Each pole of a two-pole breaker has this handle; a bar outside couples the pair. Sizes in mm from its axis, the lever at mid throw pointing forward.
- Pivot pin 2 thick, between bosses 9.4 apart.
- Throw 38° up and down, stopped by the window's edges. The window is 9.5 wide and reaches 7 above and below the axis; its wall lies 4.7 to 6 ahead. No finger may enter at any angle.
- The link's 1.5 wire enters from the left, 7.5 deep, 4.7 from the axis and 76° above the lever.
- The coupling bar's pocket is 3.8 x 9.4 and ends 14.3 from the axis. A knurled 1.5 pin crosses it at 12.4.
- A return spring's leg bears 5.8 from the axis, 102° below the lever, 5 right of the middle.
- Hand load: 15 N at the pin.
- 40,000 a year.

Lever, crank and window shutter turn together, so one injection moulding does all three. Glass-filled, flame-retardant nylon insulates the hand from the contacts.

- A 16 mm drum fills the window at every angle and leaves less than 1 mm open at the wall's inner face.
- The lever is 3.6 mm thick, and its flanks meet the window's edges after 38° each way.
- The crank's hole is 1.65 mm for the 1.5 mm wire. With the crank square to the link, 15 × 12.4 / 4.7 = 40 N presses on it, or 40 / (1.5 × 7.5) = 3.6 MPa.
- The cross hole is 1.49 mm, so the knurled pin holds by its press fit.
- A peg stands 2 mm out of the right side and takes the spring's leg.
- The drum is hollowed from both sides to a 2 mm web and 1.5 mm rim, which keeps the walls even. Two fine grooves run across its face.

CAD program (build123d, mm):

```python
"""Handle."""

from math import cos, radians, sin
from build123d import *

DRAFT = 0.5
PIVOT_D = 2
PEG_D = 1.6
DRUM_D = 16
DRUM_W = 9
LEVER_T = 3.6
LEVER_L = 14.2
THROW = 76
DRUM_GROOVES, DRUM_GROOVE_D = (40, 70), 0.8  # by their angle from the lever
TIE_PIN_AT = LEVER_L - LEVER_T / 2
TIE_PIN_HOLE = 1.49
CRANK_R = 4.7
CRANK_ANGLE = 76
LINK_D = 1.5
RETURN_SPRING = dict(d=0.4, radius=2.7, pitch=0.44, turns=5, leg=6)
HANDLE_SPRING_TURN = 160
CUT = Mode.SUBTRACT


def turned(point, angle, about=(0, 0)):
    x, y, a = *point, radians(angle)
    return about[0] + x * cos(a) - y * sin(a), about[1] + x * sin(a) + y * cos(a)


def pad(x0, y0, x1, y1, z0, z1, mode=Mode.ADD, r=0, draft=DRAFT, plane=Plane.XY):
    """A rectangular rib or pocket that narrows from z0 to z1."""
    with BuildSketch(plane.offset(z0)) as outline:
        with Locations(((x0 + x1) / 2, (y0 + y1) / 2)):
            Rectangle(abs(x1 - x0), abs(y1 - y0))
        if r:
            fillet(outline.vertices(), r)
    return extrude(outline.sketch, z1 - z0, taper=draft, mode=mode)


def post(places, d, z0, z1, mode=Mode.ADD, draft=DRAFT, plane=Plane.XY):
    """Round bosses or cored holes that narrow from z0 to z1."""
    with BuildSketch(plane.offset(z0)) as outline:
        with Locations(*places):
            Circle(d / 2)
    return extrude(outline.sketch, z1 - z0, taper=draft, mode=mode)


def bore(places, d, z0, z1, plane=Plane.XY):
    post(places, d, z0, z1, CUT, 0, plane)


CRANK = turned((CRANK_R, 0), CRANK_ANGLE)


def spring_peg(leg, turn, about=(0, 0)):
    """The peg on which a return spring's first (-1) or last (1) leg bears."""
    return turned((RETURN_SPRING["radius"] + (RETURN_SPRING["d"] + PEG_D) / 2, 5 * leg), turn, about)


side = DRUM_W / 2
with BuildPart() as handle:
    post([(0, 0)], DRUM_D, 0, side)
    pad(0, -LEVER_T / 2, LEVER_L, LEVER_T / 2, 0, side)
    post([(0, 0)], DRUM_D - 3, side, 1, CUT)
    post([turned((DRUM_D / 2, 0), a) for a in DRUM_GROOVES], DRUM_GROOVE_D, side, 0, CUT)
    with BuildSketch():  # hub and crank
        SlotCenterPoint(turned((2.8, 0), CRANK_ANGLE), (0, 0), 4.2)
    extrude(amount=side, taper=DRAFT)
    mirror(about=Plane.XY)
    post([spring_peg(1, HANDLE_SPRING_TURN + THROW / 2)], PEG_D + 0.08, 0, -6.5)
    Hole(PIVOT_D / 2 + 0.1)
    bore([CRANK], LINK_D + 0.15, -side, side)
    bore([(TIE_PIN_AT, 0)], TIE_PIN_HOLE, -side, side)

result = handle.part
```
